To share pitch between the two sides of a rover, a level bar turns on a fixed 9.96 mm post and joins two ball-ended rods. From the post's axis, the rods' balls, bored 5 mm and 8 mm wide, sit 84 mm to each side, each on a 3 mm spacer on top of the bar; the post leaves 14.5 mm between its washer and its keeping ring. Each rod pushes with up to 340 N, and at 14° of swing the bar must meet round stops, 16 mm across, centred 68 mm to the side and 34 mm ahead; one is needed, for dry and dusty use.

The bar is flat and there is only one, so it is laser-cut from 12 mm 6061-T6 plate. Two flanged plastic bushes in a 12 mm reamed bore add 1 mm on each side. That fills 14 of the 14.5 mm on the post.

The arms are 18 mm wide, which brings their straight edges onto the stops at 14°. Round the bore the bar widens to 24 mm, so 6 mm of metal stays on each side of the bush. Bending is worst where this boss ends, 8 mm from the axis: 340 N x 76 mm = 26 N m on 12 x 18² / 6 = 648 mm³, or 40 MPa.

The two holes at 84 mm are tapped M5, so each ball is held by one screw from above and no nut hangs below the bar. Black anodising finishes it.

CAD program (build123d, mm):

```python
"""Differential bar."""

from build123d import *

CUT = Mode.SUBTRACT
ROCKER_T = 12
POST_BUSH = (10, 12, 18)
DIFF_ARM = 84
DIFF_W = 18


def holes(points, d):
    with Locations(*points):
        Circle(d / 2, mode=CUT)


with BuildPart() as bar:
    with BuildSketch():
        SlotCenterToCenter(2 * DIFF_ARM, DIFF_W)
        Circle(POST_BUSH[2] / 2 + 3)
        holes([(0, 0)], POST_BUSH[1])  # H7
        holes([(DIFF_ARM, 0), (-DIFF_ARM, 0)], 5)
    extrude(amount=ROCKER_T)

result = bar.part
```
